We need the top cover for the front half of a rack-lifting robot, 400 a year. With x from the centre line, distances forward from the wheel axle and heights from the floor, it rests on a steel plate at height 216 with M4 threads at x ±139, 58 and 225 forward. It meets the shell's top edge at height 219: 246 mm to each side and 344 forward. A laser scanner's body, 78 mm wide, spans 269 to 331 forward and is 254 high; its head must see out above. Lift columns rise within x ±90 up to 230 forward, and a cover with feet out to x ±130 stands between them and the axle. Soft skirts at x ±145 come down to height 238, as far as 172 forward. The lifting plate stops at 318. It bears only hands.

The cover is wide, shallow and unloaded, so I vacuum form it from 3 mm ABS and rout the openings. The top is at 251 mm, just under the scanner's shoulder, so nothing hides the head.

The sides slope in from the shell's edge to 322 mm forward at the top. The scanner reaches 331 and would break through that slope, so the middle is steeper: a brow carries the top out to 338. A shallow 4 mm step surrounds the scanner's front, and its opening leaves 1.5 mm all round.

A well, 304 mm wide at the top, gives the skirts about 6 mm at each side. Its walls have 5° of draft, and its floor is the flange that lies on the steel plate. The floor is cut out to x ±132 for lift and inner cover. The screw holes are 5.5 mm for M4, since ABS grows more than steel in the heat.

CAD program (build123d, mm):

```python
"""Front deck."""

import functools
import math
from build123d import *

WALL = 3
SEAM = 0.5
EDGE_R = 3
SHELL_Z1 = 219
SHELL = (246, 344, 490, 75)  # at the top edge
SIDE_DRAFT, END_DRAFT = 3, 1.5
DECK_Z0, DECK_Z1, CREST_R = 219.3, 251, 4
DECK_TOP = (241, 322, 490, 75)
BROW_FOOT_X, BROW_X, BROW_Y = 168, 116, 338  # the steeper middle of the deck's front
FACET_X = (182, 172)  # a three-cornered facet leads from each end of the brow back to the chamfer: where it ends, at the foot and at the top
STEP_X, STEP_Y, STEP_DEPTH, STEP_RUN = 108, 296, 4, 6  # the shallow step round the scanner
WELL = {-1: (152, 260, 4000, 14), 1: (152, 288, 390, 14)}  # the well of the lift, front and rear
WELL_OPENING = {-1: (132, 246, 4000, 12), 1: (132, 279, 390, 12)}
WELL_DRAFT = 5
TOP_Z0, TOP_T = 212, 4
TOP_Z1 = TOP_Z0 + TOP_T
DECK_SCREWS = [(s * 139, y) for s in (1, -1) for y in (58, 225)]
SCANNER_Y = -299
SCANNER_BODY = (78, 60, 38)
SCANNER_BOW = (2, 3)  # the arched front of its body: how far the middle stands out, and the corners back
CLEAR = {3: 3.4, 4: 4.5, 5: 5.5, 6: 6.6, 8: 9, 10: 11}
UP = (0, 0, 1)
HANGING = (Align.CENTER, Align.CENTER, Align.MAX)


def sin(degrees):
    return math.sin(math.radians(degrees))


def cos(degrees):
    return math.cos(math.radians(degrees))


def tan(degrees):
    return math.tan(math.radians(degrees))


def facing(point, way, x_way=None):
    """A place whose z points along way."""
    return Location(Plane(point, x_dir=x_way, z_dir=way))


def level(points, z, way=UP, shift=(0, 0)):
    return [facing((x + shift[0], y + shift[1], z), way, (1, 0, 0)) for x, y in points]


def holes(places, d, depth):
    """Holes that run in from each place, against its z."""
    with Locations(*places):
        Cylinder(d / 2, depth, align=HANGING, mode=Mode.SUBTRACT)


def block(x0, x1, y0, y1, z0, z1, mode=Mode.ADD):
    with Locations(((x0 + x1) / 2, (y0 + y1) / 2, (z0 + z1) / 2)):
        Box(abs(x1 - x0), abs(y1 - y0), abs(z1 - z0), mode=mode)


def rounded(length, width, r, z=0, at=(0, 0)):
    with BuildSketch(Plane.XY.offset(z)) as sketch:
        with Locations(at):
            RectangleRounded(length, width, r)
    return sketch.sketch


def grown(outline, by):
    return tuple(size + by for size in outline)


def corner(outline):
    """The centre of an outline's corner arc, and the angle from the y axis at which it meets the arc of the end."""
    w, l, end_r, r = outline
    angle = math.degrees(math.asin((w - r) / (end_r - r)))
    return w - r, l - end_r + (end_r - r) * cos(angle), angle


def on_corner(outline, angle, out=0):
    x, y, _ = corner(outline)
    return x + (outline[3] + out) * sin(angle), y + (outline[3] + out) * cos(angle)


def on_end(outline, angle, out=0):
    _, l, end_r, _ = outline
    return (end_r + out) * sin(angle), l - end_r + (end_r + out) * cos(angle)


def plan(outline, z=0):
    """Straight sides, arched ends and round corners."""
    _, _, end_r, r = outline
    (w, y), (xt, yt) = on_corner(outline, 90), on_corner(outline, corner(outline)[2])
    with BuildSketch(Plane.XY.offset(z)) as sketch:
        with BuildLine():
            for k in (1, -1):
                Line((k * w, -k * y), (k * w, k * y))
                RadiusArc((k * w, k * y), (k * xt, k * yt), -r)
                RadiusArc((k * xt, k * yt), (-k * xt, k * yt), -end_r)
                RadiusArc((-k * xt, k * yt), (-k * w, k * y), -r)
        make_face()
    return sketch.sketch


def nose(points, back, z):
    """A section of the front end. points run from the middle out to one side, and each pair of steps is an arc; it is closed at y = back."""
    line = [(-x, -y) for x, y in points[:0:-1]] + [(x, -y) for x, y in points[1:]]
    line.insert(len(points) - 1, (0, -points[0][1]))
    with BuildSketch(Plane.XY.offset(z)) as sketch:
        with BuildLine():
            for k in range(0, len(line) - 2, 2):
                ThreePointArc(*line[k:k + 3])
            Polyline(line[-1], (line[-1][0], back), (line[0][0], back), line[0])
        make_face()
    return sketch.sketch


def shell_at(z, out=0):
    w, l, end_r, r = SHELL
    return grown((w + (SHELL_Z1 - z) * tan(SIDE_DRAFT), l + (SHELL_Z1 - z) * tan(END_DRAFT), end_r, r), out)


def deck_section(end, z, inset):
    """The deck's chamfer at height z. In front its middle is steeper, and stands out as a brow under the scanner."""
    foot, share = shell_at(SHELL_Z1), (z - DECK_Z0) / (DECK_Z1 - DECK_Z0)
    rows = []
    low_marks = (BROW_FOOT_X - inset, FACET_X[0])
    for outline, marks in ((foot, low_marks), (DECK_TOP, (BROW_X - inset, FACET_X[1]) if end < 0 else low_marks)):
        joint, (brow, facet) = corner(outline)[2], (math.degrees(math.asin(x / outline[2])) for x in marks)
        out = BROW_Y - outline[1] if outline is DECK_TOP and end < 0 else 0
        angles = [0, brow, (brow + facet) / 2, facet, (facet + joint) / 2, joint, (joint + 90) / 2, 90]
        rows.append([(on_end(outline, a, by) if a < joint else on_corner(outline, a), a) for a, by in zip(angles, (out, out, out / 2, 0, 0, 0, 0, 0))])
    points = []
    for (low, a), (high, b) in zip(*rows):
        way = Vector(sin((a + b) / 2), cos((a + b) / 2))
        lean = (Vector(low) - Vector(high)).dot(way) / (DECK_Z1 - DECK_Z0)
        points.append(tuple(Vector(low) + (Vector(high) - Vector(low)) * share - way * inset * math.hypot(1, lean))[:2])
    return nose(points, 40, z)


@functools.cache
def deck_body(end, inset):
    """A deck half as a solid, its far end toward -y; set in by the wall, it is the forming tool."""
    top, floor = DECK_Z1 - inset, TOP_Z1 + WALL - inset
    with BuildPart() as body:
        loft([deck_section(end, z, inset) for z in (TOP_Z1 - 2 - inset, top)], ruled=True)
        if end < 0:
            spread = lambda z: (z - (top - STEP_DEPTH)) * STEP_RUN / STEP_DEPTH + inset * 0.3
            loft([rounded(2 * (STEP_X - STEP_RUN + spread(z)), 100 + 2 * spread(z), 8 + spread(z), z, (0, -STEP_Y - STEP_RUN - 50)) for z in (top - STEP_DEPTH, top + 1)], ruled=True, mode=Mode.SUBTRACT)
        if not inset:
            crest = [e for e in body.edges() if e.bounding_box().min.Z > top - STEP_DEPTH - 0.1 and e.center().Y < 39]
            flanks = [e for f in body.faces() if f.bounding_box().size.Z > 20 for e in f.edges()]
            fillet([e for e in crest if e in flanks], CREST_R)
        loft([plan(grown(WELL[end], inset - (DECK_Z1 - z) * tan(WELL_DRAFT)), z) for z in (floor, top + 1)], ruled=True, mode=Mode.SUBTRACT)
        rim = lambda z: [e for e in body.edges() if abs(e.center().Z - z) < 0.01 and abs(e.center().X) < WELL[end][0] + 5 and -WELL[end][1] - 5 < e.center().Y < 39]
        fillet(rim(floor), EDGE_R + inset)
        if not inset:
            fillet(rim(top), EDGE_R)
    return body.part


def scanner_plan(out, z, y=0):
    """The scanner's body, or a line that runs out beyond it."""
    (length, width, _), (crown, back) = SCANNER_BODY, SCANNER_BOW
    x, half = length / 2 + out, width / 2 + out
    with BuildSketch(Plane.XY.offset(z)) as sketch:
        with BuildLine():
            Polyline((x, y + back - half), (x, y + half), (-x, y + half), (-x, y + back - half))
            ThreePointArc((-x, y + back - half), (0, y - crown - half), (x, y + back - half))
        make_face()
        fillet(sketch.vertices(), 5 + out)
    return sketch.sketch


def scanner_opening():
    return scanner_plan(1.5, DECK_Z1 - 12, SCANNER_Y)


end = -1

with BuildPart() as half:
    add(deck_body(end, 0))
    add(deck_body(end, WALL), mode=Mode.SUBTRACT)
    block(-300, 300, -400, -SEAM, TOP_Z1 - 1, DECK_Z1 + 1, Mode.INTERSECT)
    with BuildSketch(Plane.XY.offset(DECK_Z0)) as below_skirt:
        Rectangle(600, 800)
        RectangleRounded(2 * WELL[end][0] + 30, 2 * WELL[end][1] + 30, 60, mode=Mode.SUBTRACT)
    extrude(below_skirt.sketch, -10, mode=Mode.SUBTRACT)
    extrude(plan(WELL_OPENING[end], TOP_Z1 - 1), 10, mode=Mode.SUBTRACT)
    if end < 0:
        extrude(scanner_opening(), 20, mode=Mode.SUBTRACT)
    holes(level([(x, -y) for x, y in DECK_SCREWS], TOP_Z1 + WALL), CLEAR[5], WALL)

result = half.part
```
